Each axle of our field robot hangs on one pivot pin, but the axle box has only a thin sheet wall there. Design the part that spreads the pin's load to the two end plates of the box.

Origin on the pin's axis, y along the axle, z up. The pin has a flange 46 mm across with four M4 threads on a 24 mm square, and a 12 mm spigot that stands 3 mm proud of it. The end plates sit behind the sheet wall, with M3 threads at y = ±87, z = ±7. The box is 184 mm long. Cable sockets start 58 mm above the pin, so stay below 50 mm.

When the suspension reaches its stop, the pin pulls away from the box with an estimated 800 N, and also twists the part about y with roughly 40 N m. Mud and water reach this side. Yearly need: four.

This is a beam on two supports 174 mm apart, pulled in the middle. The pin's screws put 400 N each side at y = ±12, so the bending moment is 400 N x 75 mm = 30 N m. At the 12 mm spigot hole, 34 mm of width remains. With 6 mm of thickness that gives 204 mm³ and 147 MPa from the pull, which aluminium 6061-T6 bears. The same width of a 2 mm wall alone would see nine times as much.

I make it a flat bar of 184 x 46 mm, as long as the box and as wide as the pin's flange. It is laser cut, since the outline is simple and no fold is needed. The spigot hole is reamed, so that it centres the pin and the screws only clamp. Two M3 screws at each end, 14 mm apart, reach through the sheet into the end plates. How well they resist the 40 N m of twist is still to be tested.

CAD program (build123d, mm):

```python
"""Axle beam. It spreads the roll pin's load to both end plates; the origin is on the pin. Drawn flat: x runs along the axle, y is up, and z = 0 lies against the box's wall."""

from build123d import *

BOTH = (-1, 1)
CLEAR = {2: 2.4, 3: 3.4, 4: 4.5, 5: 5.5, 6: 6.6}  # ISO 273 medium
PLATE = 6
AXLE_Z = 100
BOX_HALF = 92
END_Y = 90
WALL_SCREW_Z = (-17, -3, 66)
PIVOT_Z = 90
ROLL_D = 12
ROLL_FLANGE = 46
ROLL_SCREW = 12
ROLL_Z = PIVOT_Z - AXLE_Z


def circles(points, d, mode=Mode.SUBTRACT):
    with Locations(*points):
        Circle(d / 2, mode=mode)


EDGE_Y = END_Y - PLATE / 2
ROLL_SCREWS = [(a * ROLL_SCREW, b * ROLL_SCREW) for a in BOTH for b in BOTH]

with BuildPart() as beam:
    with BuildSketch():
        RectangleRounded(2 * BOX_HALF, ROLL_FLANGE, 3)
        circles([(0, 0)], ROLL_D)
        circles(ROLL_SCREWS, CLEAR[4])
        circles([(side * EDGE_Y, z - ROLL_Z) for side in BOTH for z in WALL_SCREW_Z[:2]], CLEAR[3])
    extrude(amount=PLATE)

result = beam.part
```
